Needed: the lid that keeps a small drone's battery in place and comes off by hand when the battery is changed. The datum is the midpoint between two rows of upright pins.

- Pins: ten a row, 0.5 mm square, 2 mm pitch, at x = ±11 mm. They pass right through the lid.
- The lid holds on by two bought pass-through sockets soldered to its top. Each is 20.4 mm long and 2.1 mm wide, with solder tails reaching 1.9 mm to either side of its row.
- The battery, a soft pouch, pushes up from below with 3.6 N. Its flat top is 16.4 mm wide.
- A thumb may press down with 30 N, in the worst case on the two sockets alone.
- A payload of 15 g may ride on top.
- Every tenth of a gram counts, as the drone weighs 27 g.
- Indoor use; 10,000 a year.

Sockets that solder on call for a circuit board, so the lid is FR4, 1 mm thick, routed and drilled like any other board.

The solder tails span 25.8 mm and the sockets are 20.4 mm long, which sets the outline at 27 x 20.8 mm. Holes of 0.9 mm pass the pins, which measure 0.71 mm across their corners.

Two windows of 16.6 x 7.8 mm take out 0.5 g, nearly half the plate. They leave three bars, 1.7 to 1.8 mm wide, across the battery's flat top. The windows' corners are rounded to 0.6 mm for the router.

The bars are the weak section. With 15 N on each socket and the battery pushing back evenly below, the moment at the middle is 15 N x (11 - 4.1) mm = 104 N mm. Over the three bars' 0.87 mm³ that is about 120 MPa, about a third of FR4's bending strength. The battery's own push and the payload are small beside it.

The part in build123d (millimetres):

```python
"""Holder board."""

from build123d import *

ROW_X, PINS, PIN_PITCH = 11, 10, 2
PIN_HOLE = 0.9
HOLDER_W, HOLDER_L, HOLDER_T, HOLDER_R = 27, 20.8, 1, 0.3
WINDOW_W, WINDOW_L, WINDOW_PITCH, WINDOW_R = 16.6, 7.8, 9.6, 0.6


def pin_places(x=0):
    return [(x, (n - (PINS - 1) / 2) * PIN_PITCH) for n in range(PINS)]


def holder_outline():
    with BuildSketch(mode=Mode.PRIVATE) as plan:
        RectangleRounded(HOLDER_W, HOLDER_L, HOLDER_R)
        with GridLocations(0, WINDOW_PITCH, 1, 2):
            RectangleRounded(WINDOW_W, WINDOW_L, WINDOW_R, mode=Mode.SUBTRACT)
    return plan.sketch


with BuildPart() as board:
    extrude(holder_outline(), HOLDER_T, dir=(0, 0, 1))
    with Locations(*pin_places(-ROW_X), *pin_places(ROW_X)):
        Hole(PIN_HOLE / 2)

result = board.part
```
